Two side plates, 200 mm apart, hold the rollers and trays of a tow-laying unit. Origin: midway between the two feed rollers, in mm. The rollers run in bearings 32 across and 9 wide, glued in at (±54, 0). A press cylinder pushes down with 1.9 kN through M8 screws at (±35, 201), and a 70 mm pressing roller passes it on at (−40, −239), on an M6 screw. Further M6 screws hold guide rollers at (±114, 191) and a heater at (38, −211) and (125, −170); M5 screws hold trays at (±26, −138) and (±97, 81). A gearbox sits on one plate round (54, 0), with four M6 on a 108 circle; a gear guard (0, ±72) and valve blocks (−165 and 5, 123) take M5. Below, keep clear of a 25° slope that rises toward +x from under the pressing roller. Twenty plates a year.

What matters is that every roller axis is square to both plates, so both are the same piece, milled to one program from flat 6061 tooling plate. Outline, bearing seats and holes come from one set-up, and their positions agree from plate to plate. That alone doesn't line the plates up, as no dowels join them: the play round the trays' screws lets them stand 0.5 mm out of line, and the axle of a guide or pressing roller can lie 0.6 mm askew in its holes. So the unit is screwed together with both plates' top edges on a surface plate and their ends against a square, and with each axle pushed toward those top edges in both its holes. The threads go right through, so a plate serves on either side, and some stay unused.

Half the press force, 950 N, is nothing for a plate up to 390 mm wide. The 12 mm thickness comes from the fittings: it houses the 9 mm bearings and gives the gearbox's M6 screws 10 mm of thread.

The lower edge rises from 19 mm above the pressing roller's contact line to stay over the 25° slope, and still surrounds the heater's screws. The sides taper toward the roller. There is also a window of about 80 × 80 mm in the upper half.

The part in CadQuery (millimetres):

```python
"""Feed frame. The brief's origin lies at (0, -653.3) here, and the plate from z = 0 to 12."""

import math
import cadquery as cq

CLEARANCE = {5: 5.5, 6: 6.6, 8: 9}  # ISO 273
LEAD_IN = 0.5


def grid(xs, ys):
    return tuple((x, y) for x in xs for y in ys)


def both(size):
    return -size, size


ROLLER_DROP = 927
VALVE_ISLAND_WIDTH = 150
BEARING_D = 32  # 6002
YOKE_Z = -465
YOKE_T = 25
FRAME_T = 12
FRAME_OUTLINE = ((-195, -430, 20), (-195, -500, 20), (-54, -908, 14), (-22, -908, 14), (156, -834, 12), (140, -800, 12), (115, -790, 20), (195, -500, 20), (195, -430, 20))  # clear of a ramp of 25 degrees
FRAME_WINDOW = ((20, -490), (100, -490), (75, -570), (20, -570))
WINDOW_RADIUS = 12
YOKE_BOLTS = grid(both(35), [YOKE_Z + YOKE_T / 2])
VALVE_AT = (-80, -530)
TOW_TILT = 18
TOW_ORIGIN_Z = -850
PINCH_X = 200  # from TOW_PLANE's origin up the tow to the feed rollers
FEED_D = 40
FEED_MODULE = 2
FEED_TEETH = 54
TRAY_T = 10
LANE_DEPTH = 1
TRAY_BOLTS = grid((60, 290), [-TRAY_T / 2])
GUARD_BOLTS = grid([0], both(72))
ROLLER_D = 70
ROLLER_X = -40
GUIDE_ROLLER_X, GUIDE_ROOT_D = 400, 44
HEATER = (130, 152, 32)
HEATER_AHEAD = 145
HEATER_TILT = 25
COOLING_Z = 8
HEATER_BOLTS = grid(both(48), [COOLING_Z])
FEED_X, FEED_SINK = FEED_MODULE * FEED_TEETH / 2, FEED_D / 2 + LANE_DEPTH
TOW_COS, TOW_SIN = math.cos(math.radians(TOW_TILT)), math.sin(math.radians(TOW_TILT))
TOW_PLANE = cq.Plane((FEED_X - PINCH_X * TOW_SIN + FEED_SINK * TOW_COS, 0, TOW_ORIGIN_Z), (TOW_SIN, 0, TOW_COS), (TOW_COS, 0, -TOW_SIN))
HEATER_PLANE = cq.Plane(cq.Location((ROLLER_X, 0, -ROLLER_DROP), (0, 1, 0), -HEATER_TILT) * cq.Location((HEATER_AHEAD, 0, HEATER[2] / 2)))


def on_frame(plane, points):
    """Where points (x, z) of a plane between the feed frames lie on those frames."""
    return tuple((p.x, p.z) for p in (plane.toWorldCoords((x, 0, z)) for x, z in points))


def mirrored(points):
    return (*points, *((-x, z) for x, z in points))


FEED_AT = mirrored(on_frame(TOW_PLANE, [(PINCH_X, -FEED_SINK)]))
GUIDE_AT = (GUIDE_ROLLER_X, -LANE_DEPTH - GUIDE_ROOT_D / 2)
AXLE_AT = ((ROLLER_X, ROLLER_D / 2 - ROLLER_DROP), *mirrored(on_frame(TOW_PLANE, [GUIDE_AT])))

frame = cq.Workplane("XY").polyline([(x, y) for x, y, _ in FRAME_OUTLINE]).close().extrude(FRAME_T)
for x, y, radius in FRAME_OUTLINE:
    frame = frame.edges(cq.selectors.NearestToPointSelector((x, y, FRAME_T / 2))).fillet(radius)

window = cq.Workplane("XY").polyline(FRAME_WINDOW).close().extrude(FRAME_T).edges("|Z").fillet(WINDOW_RADIUS)
frame = frame.cut(window)

# Bearing seats with a lead-in, and clearance holes
frame = (
    frame.faces(">Z").workplane(origin=(0, 0, FRAME_T))
    .pushPoints(FEED_AT).cskHole(BEARING_D, BEARING_D + 2 * LEAD_IN, 90)
    .pushPoints(YOKE_BOLTS).hole(CLEARANCE[8])
    .pushPoints(mirrored(on_frame(TOW_PLANE, TRAY_BOLTS))).hole(CLEARANCE[5])
    .pushPoints(AXLE_AT).hole(CLEARANCE[6])
    .pushPoints(on_frame(HEATER_PLANE, HEATER_BOLTS)).hole(CLEARANCE[6])
)

# Tapped holes: feed gearbox, valve island and guard
frame = (
    frame.faces(">Z").workplane(origin=(*FEED_AT[0], FRAME_T))
    .polarArray(54, 45, 360, 4).hole(6)
    .faces(">Z").workplane(origin=(*VALVE_AT, FRAME_T))
    .pushPoints(grid(both(VALVE_ISLAND_WIDTH / 2 + 10), [0])).hole(5)
    .faces(">Z").workplane(origin=(0, FEED_AT[0][1], FRAME_T))
    .pushPoints(GUARD_BOLTS).hole(5)
)

result = frame
```
